- Joins a painting robot's shoulder and elbow drives; 400 a year, no tool above €25,000.
- Datum: shoulder axis and that drive's output face. The elbow axis is parallel, 1,400 mm up; its output face lies 5 mm nearer the turret.
- Shoulder output: 310 mm pilot, twelve M16 on 250 mm. Elbow output: 176 mm pilot, nine M12 on 140 mm. Each has a 10 mm dowel on its screw circle. Cables and purge air pass through both centres.
- The turret comes within 6 mm of the datum face. Within 600 mm of the shoulder axis, only a ring round the shoulder drive is free, 177 to 207 mm in radius and 47 mm deep from that face; the shoulder stop works in it.
- Shoulder stop: fixed buffers 27° either side of straight down, radius 179 to 206 mm, 9 to 35 mm on the turret side. Contact at ±140°, 51 kN.
- Elbow stop: hold a 32 mm pin, 170 mm from the elbow axis, 32° behind the line to the shoulder; 19 kN acts 27 mm out.
- Hollow and airtight at 50 mbar, in solvent mist.
- Each drive's used grease leaves by an 8 mm hole on its screw circle, and needs a way to a G1/4 plug at the hub's rim.
- M6 threads: outside for two hose clamp plates, four each; inside for two cable ties and an earth lead.

A light, airtight box 1.75 m long is wanted, at a volume that pays for a pattern but not a die. It is sand-cast in A356-T6 on one core, with 9 mm walls, then machined from both sides and painted.

The body is 137 mm thick and about 280 mm wide at mid-length, closed all round there to resist twist. Three ribs cross its inner wall. At each end a covered window lets the fitter tighten the drive's screws from inside. The windows' corners have 90 and 50 mm radii, because bending and twist must pass round them.

The hubs are 25 and 27 mm thick, with spot faces for the screws' washers. Each dowel has a radial slot, so the pilot alone centres the drive.

The shoulder's stop lug spans 180 − 140 − 27 = 13° to either side of the line to the elbow. Its root of 87 × 26 mm carries 51 kN at about 22 MPa in shear. A 68 mm boss gives the elbow's stop pin a socket 55 mm deep.

CAD program (CadQuery, mm):

```python
"""Upper arm.

The origin lies on the shoulder axis, 240 mm from the datum face toward the turret, so that face is at y = -240.
+z points to the elbow, +y to the turret, +x to the rear.
"""

import math
import cadquery as cq

UPPER_ARM = 1400
PITCH = {6: 1, 8: 1.25, 13.16: 1.337}
CLEAR = {12: 13.5, 16: 17.5}
G14 = 13.16
SLIP = 0.04
LEAD_IN = 0.5
DOWEL_SLOT = 1  # the room of a clocking dowel along its slot
STOCK, DRAFT = 3, 2  # castings


def at(x, y=0, z=0):
    return cq.Location((x, y, z))


def spin(angle):
    return cq.Location((0, 0, 0), (0, 0, 1), angle)


OVER = cq.Location((0, 0, 0), (1, 0, 0), 180)


def side(y):
    """Looks toward -y; its coordinates are x and z."""
    return cq.Location(cq.Plane((0, y, 0), (1, 0, 0), (0, -1, 0)))


def polar(r, angle, centre=(0, 0)):
    return centre[0] + r * math.cos(math.radians(angle)), centre[1] + r * math.sin(math.radians(angle))


def bolt_circle(d, count):
    return [polar(d / 2, 180 / count + k * 360 / count) for k in range(count)]


def both(points):
    """The points, and their mirror images across the upright axis."""
    return [*points, *[(-p[0], p[1]) for p in reversed(points) if p[0]]]


def grid(us, vs):
    return [(u, v) for u in us for v in vs]


def spots(place, points):
    return [place * at(*p) for p in points]


def up(places, by):
    return [p * at(0, 0, by) for p in places]


def turned(places, points):
    """A round tool, from its half section as (radius, z)."""
    tool = cq.Workplane("XZ").polyline(points).close().revolve(360, (0, 0, 0), (0, 1, 0)).val()
    return [tool.moved(place) for place in places]


def tap_drill(d):
    core = d - PITCH[d]
    return round(core + 0.01, 1) if core < 13 else round(2 * core) / 2


def tapped(places, d, depth):
    r, core, drilled_to = d / 2, tap_drill(d) / 2, depth + 3 * PITCH[d]
    return turned(places, [(0, 0), (r, 0), (r, -depth), (core, -depth), (core, -drilled_to), (0, -drilled_to - 0.36 * core)])


def bored(places, d, depth):
    tool = cq.Workplane().circle(d / 2).extrude(-depth).val()
    return [tool.moved(place) for place in places]


def seat(places, d, depth):
    """An H7 bore with a lead-in."""
    r = d / 2
    return turned(places, [(0, 0), (r + LEAD_IN, 0), (r, -LEAD_IN), (r, -depth), (0, -depth)])


def pocket(places, wires, depth):
    tool = cq.Workplane().newObject(wires).toPending().extrude(-depth).val()
    return [tool.moved(place) for place in places]


def dowel_slot(place, d, depth):
    """It points at the pilot that locates the piece, so its own dowel only clocks."""
    return [cq.Workplane().slot2D(DOWEL_SLOT + d + SLIP, d + SLIP).extrude(-depth).val().moved(place)]


def faced(places, size, stock=STOCK + 2):
    """What stands above the places is cut away."""
    return (pocket if isinstance(size, list) else bored)(up(places, stock), size, stock)


def oblong(u0, u1, v0, v1, radius=0):
    wire = cq.Workplane().polyline([(u0, v0), (u1, v0), (u1, v1), (u0, v1)]).close().val()
    return wire.fillet2D(radius, wire.Vertices()) if radius else wire


def disc(d):
    return cq.Workplane().circle(d / 2).val()


def sector(r0, r1, half):
    """Part of a ring, so many degrees to either side of +x."""
    return (
        cq.Workplane()
        .moveTo(*polar(r1, -half))
        .threePointArc((r1, 0), polar(r1, half))
        .lineTo(*polar(r0, half))
        .threePointArc((r0, 0), polar(r0, -half))
        .close()
        .val()
    )


def inset(wire, by):
    return wire.offset2D(-by)[0]


def finished(boss, place, height, radius):
    if radius:
        boss = boss.faces(">Z" if height > 0 else "<Z").edges().fillet(radius)
    return boss.val().moved(place)


def mound(place, wire, height, radius=0, draft=DRAFT):
    """A drafted boss on the plane, rounded at its top; a negative height hangs below it."""
    return finished(cq.Workplane(obj=wire).toPending().extrude(height, taper=draft), place, height, radius)


def stud(place, d, height, radius=0, draft=DRAFT):
    """A round mound."""
    top = d / 2 - abs(height) * math.tan(math.radians(draft))
    cone = cq.Solid.makeCone(d / 2, top, abs(height), cq.Vector(0, 0, 0), cq.Vector(0, 0, math.copysign(1, height)))
    return finished(cq.Workplane(obj=cone), place, height, radius)


WITNESS_PAD = 26


def rim_pad(place, r, angle, length, depth=10):
    """A flat cast on a round rim, along the y axis."""
    return mound(place * spin(angle), oblong(r - depth, r, -WITNESS_PAD / 2, WITNESS_PAD / 2, 3.5), length)


WASHERS = {12: 30, 16: 40}  # outer diameters, DIN 7349
DRIVES = {
    2: dict(carrier=310, out_circle=250, out_count=12, out_screw=16, tube=70),
    3: dict(carrier=176, out_circle=140, out_count=9, out_screw=12, tube=50),
}
CARRIER_PILOT = 4
HUB_WALL, SPOT_FACE = {2: 25, 3: 27}, 2
DRAIN_TO, DRAIN_RIM, DRAIN_UNDER, DRAIN_D, GREASE_RIB = {2: 180, 3: 200}, {2: 235.5, 3: 133.4}, {2: 12, 3: 12}, 8, 26
J2_FACE, J3_FACE = -240, -235
HUB = {
    2: cq.Location((0, J2_FACE, 0), (1, 0, 0), -90),
    3: cq.Location((0, J3_FACE, UPPER_ARM), (1, 0, 0), -90),
}  # each drive's output face (2: shoulder, 3: elbow), in the casting that is bolted to it; z: toward the drive


def outlet_cuts(j):
    place = HUB[j] * spin(DRAIN_TO[j]) * cq.Location(cq.Plane((DRAIN_RIM[j], 0, -DRAIN_UNDER[j]), (0, 1, 0), (1, 0, 0)))
    r, length = tap_drill(G14) / 2, DRAIN_RIM[j] - DRIVES[j]["out_circle"] / 2 + DRAIN_D / 2 + 1
    return tapped([place], G14, 10) + turned([place], [(0, 0), (r, 0), (r, -length), (0, -length - 0.6 * r)])


def hub_cuts(j):
    """Pilot, cable bore, spot-faced bolt holes, dowel slot and grease drain for a reducer's carrier."""
    d = DRIVES[j]
    holes = spots(HUB[j], bolt_circle(d["out_circle"], d["out_count"]))
    return [
        *seat([HUB[j] * at(0, 0, CARRIER_PILOT)], d["carrier"], CARRIER_PILOT),
        *seat([HUB[j]], d["tube"] - 4, HUB_WALL[j] + 1),
        *bored(up(holes, SPOT_FACE - HUB_WALL[j]), WASHERS[d["out_screw"]] + 2, SPOT_FACE),
        *bored(holes, CLEAR[d["out_screw"]], HUB_WALL[j]),
        *dowel_slot(HUB[j] * at(d["out_circle"] / 2), 10, 12),
        *bored([HUB[j] * at(*polar(d["out_circle"] / 2, DRAIN_TO[j]))], DRAIN_D, DRAIN_UNDER[j]),
    ]


J2_MARK = 20
HORN_IN = 179
HORN_OUT = 206.5
J2_LUG_HALF = 13
ARM_OUT, ARM_MID, ARM_IN, ARM_WALL = -381, -274, -244, 9
COVER_Y = -384
RIM_W = 24
RIM_T = 20
SHOULDER_CORNER, ELBOW_CORNER = 90, 50  # of the windows under the covers, which the arm's bending and twist pass round
SHOULDER_FLANGE_D, ELBOW_FLANGE_D = 472, 250
SHOULDER_PAD_R, SHOULDER_PADS, J3_MARK = 238, (J2_MARK, 30), -5
SHOULDER_SCREWS = both([(73, 289), (142, 166), (196, 32), (172, -101), (68, -187)])
ELBOW_SCREWS = both([(0, UPPER_ARM + 105), (99, UPPER_ARM + 35), (107, UPPER_ARM - 82), (64, UPPER_ARM - 193)])
CLAMP_PLATES = spots(side(COVER_Y), [(20, 388), (-20, 1045)])
CLAMP_PLATE_SCREWS = grid((-102, 102), (-27, 27))
CLAMP_BOSSES = [place * at(*p) for place in CLAMP_PLATES for p in CLAMP_PLATE_SCREWS]
ARM_RIBS = (480, 720, 960)  # across the inner wall
ARM_GATE = (-142, 650)  # a pad where the runner is cut off
ARM_MOUNTS = spots(side(-270), [(0, 225), (0, UPPER_ARM - 160)])
ARM_EARTH = spots(side(J2_FACE - HUB_WALL[2]), [(62, 40)])
J2_LUG, J2_LUG_H = HUB[2] * at(0, 0, CARRIER_PILOT) * spin(-90), 33  # on the flange, toward the elbow
J2_LUG_OUTLINE = sector(HORN_IN, HORN_OUT - 1.5, J2_LUG_HALF)
J3_STOP_R, J3_STOP_ANGLE, J3_STOP_SOCKET, J3_STOP_BOSS, J3_BUFFER_BORE = 170, 32, 55, 68, 32  # the angle: rearward from the line to the shoulder
J3_STOP_X, J3_STOP_Z = polar(J3_STOP_R, J3_STOP_ANGLE - 90, (0, UPPER_ARM))
J3_STOP = side(J3_FACE + CARRIER_PILOT) * at(J3_STOP_X, J3_STOP_Z) * OVER  # at the socket's mouth


def pear(r, half, tip, blend, crown=None):
    """A disc that flows into a neck, from half width at its centre to the tip; the end is flat or rises to a crown."""
    length = math.dist((half, 0), tip)
    ux, uy = (tip[0] - half) / length, tip[1] / length
    across = half * uy + blend
    along = math.sqrt((r + blend) ** 2 - across**2)
    cx, cy = across * uy + along * ux, along * uy - across * ux  # centre of the blend
    disc_x, disc_y = cx * r / (r + blend), cy * r / (r + blend)
    neck_x, neck_y = cx - blend * uy, cy + blend * ux
    shape = (
        cq.Workplane()
        .moveTo(-disc_x, disc_y)
        .threePointArc((0, -r), (disc_x, disc_y))
        .tangentArcPoint((neck_x, neck_y), relative=False)
        .lineTo(*tip)
    )
    shape = shape.threePointArc((0, crown), (-tip[0], tip[1])) if crown else shape.lineTo(-tip[0], tip[1])
    return shape.lineTo(-neck_x, neck_y).tangentArcPoint((-disc_x, disc_y), relative=False).close().val()


def tongue_tip(half, z, r):
    """Where the flank from half width at z touches a round end of radius r about the elbow."""
    lean = math.degrees(math.atan2(z - UPPER_ARM, half) + math.acos(r / math.hypot(half, z - UPPER_ARM)))
    return polar(r, lean, (0, UPPER_ARM))


def tongue(half, z, r, corner):
    """From half width at z to a round end of radius r about the elbow."""
    x, top = tongue_tip(half, z, r)
    wire = (
        cq.Workplane()
        .moveTo(-x, top)
        .lineTo(-half, z)
        .lineTo(half, z)
        .lineTo(x, top)
        .threePointArc((0, UPPER_ARM + r), (-x, top))
        .close()
        .val()
    )
    return wire.fillet2D(corner, [v for v in wire.Vertices() if v.Y < z + 1])


ARM_OUTLINE = pear(221, 149, tongue_tip(149, 0, 132), 200, UPPER_ARM + 132)
SHOULDER_COVER = pear(210, 146, (136, 301), 200)
SHOULDER_COVER = SHOULDER_COVER.fillet2D(35, [v for v in SHOULDER_COVER.Vertices() if v.Y > 300])
ELBOW_COVER = tongue(121, UPPER_ARM - 205, 116, 30)
ARM_WINDOWS = [inset(inset(cover, RIM_W + corner), -corner) for cover, corner in ((SHOULDER_COVER, SHOULDER_CORNER), (ELBOW_COVER, ELBOW_CORNER))]

# the casting's outside
skin = cq.Workplane(obj=mound(side(ARM_MID), ARM_OUTLINE, ARM_MID - ARM_OUT, 32))
skin = skin.union(mound(side(ARM_MID), ARM_OUTLINE, ARM_MID - ARM_IN, 22))
for cover in (SHOULDER_COVER, ELBOW_COVER):
    skin = skin.union(mound(side(COVER_Y + 40), inset(cover, -4), 40 + STOCK, 0, 3))
for place in CLAMP_BOSSES:
    skin = skin.union(stud(place * at(0, 0, -25), 22, 25, 1, 3))
skin = skin.union(mound(side(ARM_MID) * at(*ARM_GATE), oblong(-STOCK, 8, -30, 30, 3), -14, 1))
skin = skin.union(stud(side(ARM_MID) * at(0, UPPER_ARM), ELBOW_FLANGE_D, ARM_MID - J3_FACE - CARRIER_PILOT - STOCK))
skin = skin.union(stud(side(ARM_MID), SHOULDER_FLANGE_D, ARM_MID - J2_FACE - CARRIER_PILOT - STOCK))
skin = skin.union(stud(side(ARM_MID), SHOULDER_FLANGE_D, 70, 0, 16))
for angle in SHOULDER_PADS:
    skin = skin.union(rim_pad(side(ARM_MID), SHOULDER_PAD_R, angle, ARM_MID - J2_FACE - CARRIER_PILOT - 1))
skin = skin.union(rim_pad(side(ARM_MID) * at(0, UPPER_ARM), DRAIN_RIM[3] + 0.6, -DRAIN_TO[3], ARM_MID - J3_FACE - 1, 16))
skin = skin.union(mound(J2_LUG, inset(J2_LUG_OUTLINE, -STOCK - 2), J2_LUG_H, draft=0))  # its flanks are machined
skin = skin.union(stud(J3_STOP * at(0, 0, -25), J3_STOP_BOSS, 25 + STOCK))

# the room inside it
hollow = inset(ARM_OUTLINE, ARM_WALL)
room = cq.Workplane(obj=mound(side(ARM_MID), hollow, ARM_MID - ARM_OUT - ARM_WALL, 32 - ARM_WALL))
room = room.union(mound(side(ARM_MID), hollow, ARM_MID - ARM_IN + ARM_WALL, 22 - ARM_WALL))
for cover, window in zip((SHOULDER_COVER, ELBOW_COVER), ARM_WINDOWS):
    room = room.cut(mound(side(COVER_Y), inset(cover, -4), -RIM_T, 4))
    room = room.union(cq.Workplane(obj=window).toPending().extrude(70).val().moved(side(COVER_Y + 30)))
for place in CLAMP_BOSSES:
    room = room.cut(stud(place, 30, -24, 4))
for place in ARM_MOUNTS:
    room = room.cut(stud(place * at(0, 0, -24), 30, 24, 3))
for z in ARM_RIBS:
    room = room.cut(mound(side(ARM_IN), oblong(-160, 160, z - 5, z + 5), 34, 2))
room = room.cut(mound(J2_LUG * at(0, 0, -CARRIER_PILOT), oblong(DRIVES[2]["carrier"] / 2 - 20, HORN_OUT + 6, -60, 60, 16), -HUB_WALL[2], 6))
room = room.cut(
    mound(
        J3_STOP * at(0, 0, -15),
        oblong(-J3_STOP_BOSS / 2 - 2, J3_STOP_BOSS, -J3_STOP_BOSS / 2 - 2, J3_STOP_BOSS / 2 + 2, 24),
        -J3_STOP_SOCKET - 14,
        6,
    )
)
for j in (2, 3):
    room = room.cut(stud(HUB[j], DRIVES[j]["carrier"] + 24, -HUB_WALL[j], 6))
    rib = oblong(DRIVES[j]["carrier"] / 2, DRAIN_RIM[j], -GREASE_RIB / 2, GREASE_RIB / 2, 5)
    room = room.cut(mound(HUB[j] * spin(DRAIN_TO[j]), rib, -2 * DRAIN_UNDER[j], 3))
    room = room.union(bored([HUB[j] * at(0, 0, 40)], DRIVES[j]["tube"] - 12, 80)[0])

cuts = [
    *faced([side(COVER_Y)], [inset(SHOULDER_COVER, -14)]),
    *faced([side(COVER_Y)], [inset(ELBOW_COVER, -14)]),
    *tapped(spots(side(COVER_Y), SHOULDER_SCREWS + ELBOW_SCREWS) + CLAMP_BOSSES, 6, 13),
    *tapped(ARM_MOUNTS + ARM_EARTH, 6, 12),
    *faced([J2_LUG], [disc(SHOULDER_FLANGE_D + 20), J2_LUG_OUTLINE], J2_LUG_H + 2),
    *faced(up([HUB[3]], CARRIER_PILOT), ELBOW_FLANGE_D + 10),
    *faced([J3_STOP], J3_STOP_BOSS + 6),
    *seat([J3_STOP], J3_BUFFER_BORE, J3_STOP_SOCKET),
    *tapped(up([J3_STOP], -J3_STOP_SOCKET), 8, 18),
    *pocket([side(ARM_MID + 30) * at(*ARM_GATE) * OVER], [oblong(-125, 0, -44, 44, 10)], 30.5),
    *hub_cuts(2),
    *hub_cuts(3),
    *bored([HUB[3] * at(*polar(ELBOW_FLANGE_D / 2 - 1.6, -J3_MARK), CARRIER_PILOT)], 4, 6),  # zero notch
    *outlet_cuts(2),
    *outlet_cuts(3),
]

result = skin.cut(room).cut(cq.Workplane().newObject(cuts))
```
